Every battery change on this drone tugs at two heavy power leads. Their soldered terminals inside the pod must feel none of it, so the leads are held just before them.

- Leads: two, 9 mm over soft silicone, parallel and 28 mm apart between centres.
- Their 14 mm wide lugs are already crimped on, so the leads can't be threaded through a hole.
- Support: two M3 tapped posts, 44 mm apart, midway about the leads. The post tops are flat and stand 8 mm below the leads' axes.
- The insulation must not be cut.
- Dry, inside a closed pod; leads run warm at full thrust.
- 300 a year.

Since the lugs are on, the leads must be laid in from the side, so the clamp splits through their centres. Two like halves need only one drawing.

Each half is a bar 54 × 10 × 8 mm with round ends. Two half-round grooves at ±14 mm make 8.2 mm bores when shut, which squeeze the 9 mm leads by 0.8 mm. The groove mouths are chamfered 0.5 mm so that their edges don't cut the silicone.

The grooves' long edges, at the split, are rounded 0.5 mm. Each lead is 0.4 mm wider than its groove on either side, so sharp edges would pinch the silicone there as the halves close, and could cut it. The rounding opens each groove to 9.1 mm at the split, which lets the 9 mm lead in, and leaves 1.7 mm of flat face beside the screw hole.

The screw holes at ±22 mm are 3.4 mm wide. They leave 2.2 mm of wall beside each groove and 3.3 mm round the ends, and 3.9 mm stands behind each groove.

PA12 insulates and is tough. At 300 a year it is printed, lying on its flat back with the grooves upward, so it needs no support material.

The model, in build123d:

```python
"""Lead clamp. One of two like halves; z from the face on which they meet."""

from build123d import *

LEAD_IN = 0.5
CLEAR = {3: 3.4, 4: 4.5, 5: 5.5, 6: 6.6, 10: 10.2, 12: 12.5}      # clearance holes
TERMINAL_X = 14
TERMINAL_Y = -38
PDB_INPUT = [(-TERMINAL_X, TERMINAL_Y), (TERMINAL_X, TERMINAL_Y)]      # the terminals to which the leads run; only their x is used here
BATTERY_LEAD = 9
LEAD_GRIP = 0.8
LEAD_ROUND = 0.5                                            # on the grooves' long edges, so that the closing halves don't cut the leads
LEAD_CLAMP = (54, 10, 8)
LEAD_CLAMP_SCREWS = [(-22, 0), (22, 0)]
DOWN = (0, 0, -1)
LOW = (Align.CENTER, Align.CENTER, Align.MIN)


def peg(at, along, d, length, mode=Mode.ADD):
    with Locations(Plane(origin=at, z_dir=along)):
        Cylinder(d / 2, length, align=LOW, mode=mode)


def hole(at, along, d, depth):
    peg(at, along, d, depth, Mode.SUBTRACT)


def holes(points, z, d, depth, along=DOWN):
    for x, y in points:
        hole((x, y, z), along, d, depth)


def lead_in(at, along, d):
    with Locations(Plane(origin=at, z_dir=along)):
        Cone(d / 2 + LEAD_IN, d / 2, LEAD_IN, align=LOW, mode=Mode.SUBTRACT)


length, width, height = LEAD_CLAMP
with BuildPart() as clamp:
    with BuildSketch():
        SlotOverall(length, width)
    extrude(amount=height)
    for x, _ in PDB_INPUT:
        hole((x, -width / 2, 0), (0, 1, 0), BATTERY_LEAD - LEAD_GRIP, width)
        for side in (-1, 1):
            lead_in((x, side * width / 2, 0), (0, -side, 0), BATTERY_LEAD - LEAD_GRIP)
    fillet(clamp.edges().filter_by(Axis.Y).group_by(Axis.Z)[0], LEAD_ROUND)
    holes(LEAD_CLAMP_SCREWS, height, CLEAR[3], height)

result = clamp.part
```
